- Job: frame the dial of a lit gauge, and hide the gap at the dial's edge through which the lamp shines.
- Datum: the shelf in the case on which the ring rests, forward positive. The shelf runs from 84.6 to 88.6 mm diameter in a recess 0.61 deep.
- A foam gasket of 85 mm bore presses on the ring and on the case beside it, so both must be level.
- The glass is 1.66 in front of the shelf.
- The dial, 75 mm across, has its face at -4.39. Two screw heads, 4.2 across and 1.8 high, stand on it 33 mm from centre.
- The corners of the dial's number window reach 32 mm from centre and must stay visible.
- Light must still pass between ring and dial.
- -20 to +85 °C, no load but the gasket.
- 3,000 a year.

A flat ring on the shelf would leave more than 4 mm between itself and the dial, and a driver looking in at an angle would see the bare gap. So the ring is a shallow dish: its inner lip lies 2 mm lower than its rim. The lip's underside is then 2.39 mm above the dial. That lets the light through, and clears the screw heads by 0.6 mm.

The 69 mm opening lies 3 mm inside the dial's edge and 2.5 mm outside the window's corners. The rim is flat, 88 mm across, and 0.61 mm thick like the recess, so the gasket meets one level.

It is pressed from an aluminium 5052 disc, pierced and painted. The cone slopes only 16 degrees with 2 mm bends, which one press stroke can form.

The part in CadQuery (millimetres):

```python
"""Mask ring."""

import math

import cadquery as cq

MASK_OPENING = 69
MASK_D, MASK_T, MASK_CONE, MASK_DROP, MASK_BEND = 88, 0.61, (35, 41.8), 2, 2

lip, rim = MASK_T / 2 - MASK_DROP, MASK_T / 2
half = MASK_T / 2
slope = math.atan2(rim - lip, MASK_CONE[1] - MASK_CONE[0])
setback = MASK_BEND * math.tan(slope / 2)

# centres of the two bends, as (radius, z)
lip_bend = (MASK_CONE[0] - setback, lip + MASK_BEND)
rim_bend = (MASK_CONE[1] + setback, rim - MASK_BEND)


def cone_end(centre, radius):
    """Point where a bend runs into the cone; a negative radius lies below the centre."""
    return (centre[0] - radius * math.sin(slope), centre[1] + radius * math.cos(slope))


result = (
    cq.Workplane("XZ")
    # lower face, from the opening outwards
    .moveTo(MASK_OPENING / 2, lip - half)
    .lineTo(lip_bend[0], lip - half)
    .tangentArcPoint(cone_end(lip_bend, -(MASK_BEND + half)), relative=False)
    .lineTo(*cone_end(rim_bend, MASK_BEND - half))
    .tangentArcPoint((rim_bend[0], rim - half), relative=False)
    .lineTo(MASK_D / 2, rim - half)
    # upper face, back to the opening
    .lineTo(MASK_D / 2, rim + half)
    .lineTo(rim_bend[0], rim + half)
    .tangentArcPoint(cone_end(rim_bend, MASK_BEND + half), relative=False)
    .lineTo(*cone_end(lip_bend, -(MASK_BEND - half)))
    .tangentArcPoint((lip_bend[0], lip + half), relative=False)
    .lineTo(MASK_OPENING / 2, lip + half)
    .close()
    .revolve(360, (0, 0, 0), (0, 1, 0))
)
```
